This is the drive-side crank of a city bicycle: 170 mm from spindle to pedal axis, 200,000 a year. Its blank should also serve the left crank. Distances are from the frame's middle.

- Spindle: ends at 62.25 mm in a 12.65 mm square, widening inward by 2° a side; flats end at 41.75 mm.
- M8 bolt: 18 mm flange, head 10 mm high, tightened to 40 N m. Spindle must end 1 to 4 mm below its seat.
- Puller: M22 x 1.
- Pedal: 9/16 in x 20, right-hand, 12.5 mm stub.
- Chainring: 2.2 mm steel, outer face at 52.2 mm, hole with 16 splines (31 mm over, 26 mm at the roots). Hold it for good, without visible fasteners.
- Ring's cover: 35.5 mm bore, reaching 59 mm.
- Frame: bearing cup to 36.5 mm; chainstays to 60 mm.

Load: 1,300 N, 65 mm outboard of the arm, repeatedly, in rain and salt.

The load bends and twists the arm, and repeats, so I forge it in aluminium 6061-T6, then machine and anodise it. The blank is symmetrical about its length, so it also makes a left crank.

The boss starts at 44.5 mm, 8 mm clear of the cup, and holds 17.75 mm of the taper. Its square is broached 0.1 mm small: the bolt draws the arm up 1.4 mm and it grips without play. The bolt seat at 64.5 mm leaves 2.25 mm above the spindle. The 10.5 mm recess hides the bolt's head and is tapped 9 mm deep for the puller.

Sixteen splines carry the ring at 176 MPa for 221 N m. Their ends are staked out to 33 mm behind it.

A 5 mm fillet rounds the boss's root, where the load turns. The shank's inner face bows from 60 to 72.5 mm, past the chainstays. A 3 mm deep pocket with sloping walls lightens it and leaves the die easily.

CAD program (FreeCAD, mm):

```python
"""Right arm."""

import FreeCAD as App
import Part
from FreeCAD import Vector
from math import cos, dist, hypot, pi, radians, sin, tan

ARM_L = 170
ARM_ROWS = [  # x, half width, outer face, its flat's half width, inner face, its flat's half width, parting
    (0, 18, 75, 13.5, 60, 15, 68),
    (10, 17.5, 75, 13, 60, 14.5, 68),
    (20, 18, 76.5, 14, 61, 13, 69),
    (32, 20, 80, 15, 63, 11.5, 71),
    (45, 21, 82.5, 14.5, 66, 10.5, 74),
    (60, 20, 84.5, 11.5, 68.5, 10.5, 76),
    (80, 18.5, 86, 7, 71, 10.5, 77.5),
    (115, 17.5, 87, 7.5, 72, 10, 78.5),
    (145, 17, 87, 9, 72.5, 10, 79),
    (ARM_L, 16.5, 87, 12, 72.5, 13.5, 79.5),
]
BOSS_FACE, BOSS_BACK, EYE_FACE, EYE_BACK = ARM_ROWS[0][2], ARM_ROWS[0][4], ARM_ROWS[-1][2], ARM_ROWS[-1][4]
STATIONS = [2 * k for k in range(45)] + list(range(90, ARM_L + 1, 4))
DRAFT, FLANK, EDGE_R, BLEND = 3.5, 20, 2.5, 0.8
LEAF = [(20, 0), (20, 15), (58, 14), (83, 0)]  # Bezier points of half the groove round the island
LEAF_DEPTH, LEAF_RIM, LEAF_ISLAND = 2, 4.5, 7  # the groove's depth, and how far it runs out on each side
POCKET_X, POCKET_W, POCKET_DEPTH, POCKET_SLOPE = (36, 134), 11, 3, 35
BOSS_END, BOSS_D, BOSS_DRAFT = 44.5, 33, 3
BOSS_FILLET = 5  # blends the boss into the shank all round, where the pedal's load turns
PULLER_D, PULLER_PITCH, PULLER_L = 22, 1, 9  # M22 x 1 crank puller
RECESS_DEPTH, RECESS_MOUTH = 10.5, 23.5  # the floor lies deeper than the thread, for the tap's lead
BOLT_SEAT = BOSS_FACE - RECESS_DEPTH  # the spindle ends short of it, for the taper to draw up
PEDAL_D = 14.29
SPOT_D, SPOT_DEPTH, PEDAL_MOUTH = 19, 1.1, 15
SQUARE, TAPER = 12.65, 2  # JIS square taper
SQUARE_R, SQUARE_TIGHT = 1.5, 0.1  # broached within 0.01; the bolt, at 40 N m, wedges the dry square this tight
SPIGOT_D, SNOUT_D = 31, 25.5  # the right arm's seat for the ring, and the wall round the square beyond it
SPLINES, SPLINE_DEPTH, SPLINE_R, SPLINE_FLANK = 16, 2.5, 1.5, 15
LIP_D, LIP_H, LIP_LAND, LIP_SPREAD = 33, 3, 0.8, 0.25  # the splines' ends, staked outward and sideways over the ring
SPLINE_CENTRE = SPIGOT_D / 2 - SPLINE_DEPTH + SPLINE_R
RING_T, RING_SEAT = 2.2, 52.2
SPINDLE_END = 124.5 / 2


def arm_row(x):
    """The arm's sizes at x, on smooth curves through the rows that end level."""
    rows = ARM_ROWS
    rates = [[(v - u) / (b[0] - a[0]) for u, v in zip(a, b)] for a, b in zip(rows, rows[1:])]
    level = [0] * len(rows[0])
    slopes = [level, *([2 * p * q / (p + q) if p * q > 0 else 0 for p, q in zip(a, b)] for a, b in zip(rates, rates[1:])), level]
    k = max(i for i, row in enumerate(rows[:-1]) if row[0] <= x)
    h = rows[k + 1][0] - rows[k][0]
    t = (x - rows[k][0]) / h
    return [a + (b - a) * t * t * (3 - 2 * t) + h * t * (1 - t) * (p * (1 - t) - q * t)
            for a, b, p, q in zip(rows[k], rows[k + 1], slopes[k], slopes[k + 1])][1:]


leaf_curve = Part.BezierCurve()
leaf_curve.setPoles([Vector(x, y, 0) for x, y in LEAF])
leaf_line = [(p.x, p.y) for p in leaf_curve.discretize(201)]


def leaf_groove(x, y):
    here = (x, abs(y))
    nearest = min(leaf_line, key=lambda p: dist(p, here))
    run = LEAF_ISLAND if LEAF[0][0] < x < LEAF[-1][0] and abs(y) <= nearest[1] else LEAF_RIM
    return LEAF_DEPTH * cos(pi / 2 * min(dist(here, nearest) / run, 1)) ** 2


def tangent_arc(before, start, end):
    """An arc from start to end that carries on smoothly from the line between before and start."""
    lead, chord = start - before, end - start
    toward = lead * (1 / lead.Length) + chord * (1 / chord.Length)
    middle = start + toward * (chord.Length / toward.Length ** 2)
    return Part.Arc(start, middle, end).toShape()


def arm_section(x):
    """Each face is a flat between two flanks, with round edges and sides drafted from the parting."""
    half, outer, outer_flat, inner, inner_flat, parting = arm_row(x)
    draft, flank = radians(DRAFT), radians(FLANK)
    edges = []
    for way, face, flat in ((1, outer, outer_flat), (-1, inner, inner_flat)):
        def height(y):
            past = abs(y) - flat
            return way * (face - parting) - tan(flank) * (past + hypot(past, BLEND) - hypot(flat, BLEND) + flat) / 2
        side = height(half - EDGE_R) - EDGE_R
        centre = half - EDGE_R / cos(draft) - side * tan(draft)
        rim = centre + EDGE_R * sin(flank)
        across = [rim * k / 16 for k in range(-16, 17)]
        crown = [Vector(x, y, parting + way * (height(y) - (way > 0) * leaf_groove(x, y))) for y in across]
        walls, rounds = [], []
        for hand in (way, -way):
            foot = Vector(x, hand * half, parting)
            shoulder = Vector(x, hand * (half - side * tan(draft)), parting + way * side)
            end = crown[-1] if hand > 0 else crown[0]
            walls.append(Part.makeLine(foot, shoulder))
            rounds.append(tangent_arc(foot, shoulder, end))
        top = Part.BSplineCurve()
        top.interpolate(Points=crown, Parameters=[float(k) for k in range(len(crown))])
        edges += [walls[0], rounds[0], top.toShape(), rounds[1], walls[1]]
    return Part.Wire(edges)


def pocket_section(x):
    floor, reach = arm_row(x)[3] + POCKET_DEPTH, 2.5 * POCKET_DEPTH
    slope = radians(POCKET_SLOPE)
    mouth = POCKET_W / 2 + reach * tan(slope)
    setback = EDGE_R * tan((pi / 2 - slope) / 2)  # from the floor's corners to the ends of their rounds
    flat = POCKET_W / 2 - setback
    side, low = POCKET_W / 2 + setback * sin(slope), floor - setback * cos(slope)
    a, b, c, d, e, f = [Vector(x, y, z) for y, z in (
        (-mouth, floor - reach), (mouth, floor - reach), (side, low), (flat, floor), (-flat, floor), (-side, low),
    )]
    return Part.Wire([
        Part.makeLine(a, b),
        Part.makeLine(b, c),
        tangent_arc(b, c, d),
        Part.makeLine(d, e),
        tangent_arc(d, e, f),
        Part.makeLine(f, a),
    ])


def round_ended(sections):
    """A loft along x, closed at each end by half a turn of its end section."""
    body = Part.makeLoft(sections, True, False, False, 8)
    for section, turn in ((sections[0], 1), (sections[-1], -1)):
        x = section.Vertexes[0].X
        side = Part.makeBox(2, 50, 100, Vector(x - 1, 0, 0))
        half = Part.Face(section).common(side).Faces[0]
        body = body.fuse(half.revolve(Vector(x, 0, 0), Vector(0, 0, turn), 180))
    return body


def turned(points, x=0):
    """A profile of radii and heights, turned about the upright axis at x."""
    profile = Part.makePolygon([Vector(x + r, 0, z) for r, z in points + points[:1]])
    return Part.Face(profile).revolve(Vector(x, 0, 0), Vector(0, 0, 1), 360)


def arm_forging(boss_end):
    root = BOSS_BACK + 3

    def radius(z):
        return BOSS_D / 2 + (z - BOSS_END) * tan(radians(BOSS_DRAFT))

    pocket = round_ended([pocket_section(POCKET_X[0] + (POCKET_X[1] - POCKET_X[0]) * k / 10) for k in range(11)])
    boss = turned([(0, boss_end), (radius(boss_end), boss_end), (radius(root), root), (0, root)])
    body = round_ended([arm_section(x) for x in STATIONS]).cut(pocket).fuse(boss)
    cones = [f for f in body.Faces if isinstance(f.Surface, Part.Cone)]
    boss_side = min(cones, key=lambda f: f.CenterOfMass.z)
    edges = [e for e in boss_side.Edges if BOSS_BACK - 1 < e.CenterOfMass.z < root]
    return body.makeFillet(BOSS_FILLET, edges)


def square_at(z):
    return SQUARE + 2 * (SPINDLE_END - z) * tan(radians(TAPER))


def square_section(size, z):
    half, flat = size / 2, size / 2 - SQUARE_R
    side = Part.makeLine(Vector(half, -flat, z), Vector(half, flat, z))
    corner = Part.makeCircle(SQUARE_R, Vector(flat, flat, z), Vector(0, 0, 1), 0, 90)
    return Part.Wire([e.rotated(Vector(0, 0, 0), Vector(0, 0, 1), 90 * k) for k in range(4) for e in (side, corner)])


def arm_holes():
    """The square, the bolt's recess and the pedal hole."""
    floor, spot = BOLT_SEAT, EYE_FACE - SPOT_DEPTH
    square = Part.makeLoft([square_section(square_at(z) - SQUARE_TIGHT, z) for z in (BOSS_END - 5, floor)], True)

    core, major, mouth = (PULLER_D - PULLER_PITCH) / 2, PULLER_D / 2, RECESS_MOUTH / 2
    recess = turned([
        (0, floor), (core, floor), (core, BOSS_FACE - PULLER_L), (major, BOSS_FACE - PULLER_L),
        (major, BOSS_FACE - mouth + major), (mouth + 1, BOSS_FACE + 1), (0, BOSS_FACE + 1),
    ])

    major, mouth = PEDAL_D / 2, PEDAL_MOUTH / 2
    pedal = turned([
        (0, EYE_BACK - 1), (mouth + 1, EYE_BACK - 1), (major, EYE_BACK + mouth - major), (major, spot - mouth + major),
        (mouth, spot), (SPOT_D / 2, spot), (SPOT_D / 2, EYE_FACE + 1), (0, EYE_FACE + 1),
    ], ARM_L)
    return square.fuse(recess).fuse(pedal)


def notched(body, play=0):
    """The body with the gaps between the splines cut along it."""
    angle, radius = radians(SPLINE_FLANK), SPLINE_R + play
    x, y = SPLINE_CENTRE - radius * sin(angle), radius * cos(angle)
    far = LIP_D / 2 + 1
    wide = y + (far - x) * tan(angle)
    outline = Part.Wire([
        Part.makeLine(Vector(far, -wide, 0), Vector(x, -y, 0)),
        Part.Arc(Vector(x, -y, 0), Vector(SPLINE_CENTRE - radius, 0, 0), Vector(x, y, 0)).toShape(),
        Part.makeLine(Vector(x, y, 0), Vector(far, wide, 0)),
        Part.makeLine(Vector(far, wide, 0), Vector(far, -wide, 0)),
    ])
    notch = Part.Face(outline).extrude(Vector(0, 0, BOSS_FACE))
    for k in range(SPLINES):
        body = body.cut(notch.rotated(Vector(0, 0, 0), Vector(0, 0, 1), (2 * k + 1) * 180 / SPLINES))
    return body.removeSplitter()


def staked_spigot():
    back = RING_SEAT - RING_T
    lip = turned([
        (0, BOSS_END), (SNOUT_D / 2, BOSS_END), (SNOUT_D / 2, back - LIP_H), (SPIGOT_D / 2, back - LIP_H),
        (LIP_D / 2, back - LIP_LAND), (LIP_D / 2, back), (0, back),
    ])
    # The serration that turns the ring.
    seat = Part.makeCylinder(SPIGOT_D / 2, RING_T, Vector(0, 0, back))
    return notched(lip, -LIP_SPREAD).fuse(notched(seat))


result = arm_forging(RING_SEAT).fuse(staked_spigot()).cut(arm_holes())
Part.show(result)
```
